Each roller of a robot vacuum plugs onto a driven peg when the owner puts it back. Design the peg, which also carries the roller's gear. Quantity: 100,000 a year.

Take z along its axis from the roller outward. The roller's end face is at z -0.3, with a hexagonal socket 4.4 deep, 7.25 across flats at its mouth and 7.14 at its floor. Then come a bronze bush, bore 5.03, from z 0.2 to 4.2, in a boss of the housing whose rim, 5.8 to 11 mm across, is at z 5.4; a plastic gear, bore 3.95, 4 mm wide, starting at z 12.7; and a second bush, bore 4.0, from z 16.9 to 19.9. The housing's outer face is at z 21.7, and nothing may stick out there. The peg goes in from the roller's side, through the first bush, and the gear is pushed on afterwards from the other side.

It turns at about 1,200 rpm and passes 0.08 N m, or 0.18 when a rug jams the roller. Expect damp dust and hair at the roller's end.

At this quantity a headed steel pin beats a turned one: no chips, and the hexagon comes from trimming the head. Before trimming, the head is a round at least 8.1 mm across: 215 mm³, or 11.1 mm of the shank's wire. That is 2.2 diameters, which two blows upset without buckling.

The hexagon is 7 mm across flats and 4.2 mm long. It goes 3.9 mm into the socket with 0.25 mm of play at the mouth and 0.15 at the peg's end, so a roller finds it by hand.

The shank has two steps. It is 4.96 mm thick through the first bush and 3.96 mm from z 12.7 on. The thin end is knurled where the gear sits, and because it is thinner, the knurl passes the first bush without scraping it. The step between them is the gear's stop. The tip is chamfered for the second bush.

A plain 3.96 mm pin would slip in the gear's 3.95 mm bore. So a straight knurl of 24 crests is rolled from z 13 to 16.4, up to 4.1 mm over the crests; it ends 0.5 mm short of the second bush. The crests bite 0.075 mm into the gear. At 0.18 N m they push with 180 / 2 = 90 N on 24 x 0.075 x 3.4 = 6.1 mm², or 15 MPa, which acetal and nylon gears bear.

When the owner pulls the front roller off, a peg with only its gear can follow by 12.7 - 5.4 = 7.3 mm, but after 3.1 mm its tip leaves the second bush and after 4 mm its gear is out of mesh. So a loose acetal sleeve, bore 5.1, 7 mm across and 7.1 mm long, goes on the thick shank before the gear; it leaves the peg 0.2 mm of play. The sleeve stops the gear, and the gear's press fit holds the peg against the light pull of the loose hexagon.

At 0.18 N m the thin end sees 16 x 180 / (π x 3.96³) = 15 MPa in shear, little for low-carbon steel. Zinc plating, 5 µm, keeps off rust.

The model, in CadQuery, is of the peg alone; the sleeve, a plain tube, isn't modelled:

```python
"""Coupling. A hexagon head that drives a roller; the gear is pressed on its knurl. The front roller's also carries a loose sleeve, 7 x 5.1 x 7.1, between boss and gear, which isn't modelled."""

import math
import cadquery as cq

HEX, COUPLING_HEAD = 7, 4.2  # the couplings
COUPLING_PROFILE = [(0, 0), (2.48, 0), (2.48, 12.2), (1.98, 12.7), (1.98, 19.5), (1.6, 20), (0, 20)]  # the knurl on the thin end passes freely through the journal's bush
KNURL_D, KNURL_Z, KNURL_CRESTS = 4.1, (13, 16.4), 24  # over the crests; the shallow grooves that rolling sinks between them aren't drawn


def polar(r, angle):
    return r * math.cos(math.radians(angle)), r * math.sin(math.radians(angle))


head = cq.Workplane("XY").polygon(6, 2 * HEX / math.sqrt(3)).extrude(-COUPLING_HEAD)
shaft = cq.Workplane("XZ").polyline(COUPLING_PROFILE).close().revolve(360, (0, 0), (0, 1))
knurl = (
    cq.Workplane("XY")
    .workplane(offset=KNURL_Z[0])
    .polyline([polar(KNURL_D / 2 - 0.15 * (k % 2), 180 / KNURL_CRESTS * k) for k in range(2 * KNURL_CRESTS)])
    .close()
    .extrude(KNURL_Z[1] - KNURL_Z[0])
)  # the knurl

coupling = head.union(shaft).union(knurl)

result = coupling
```
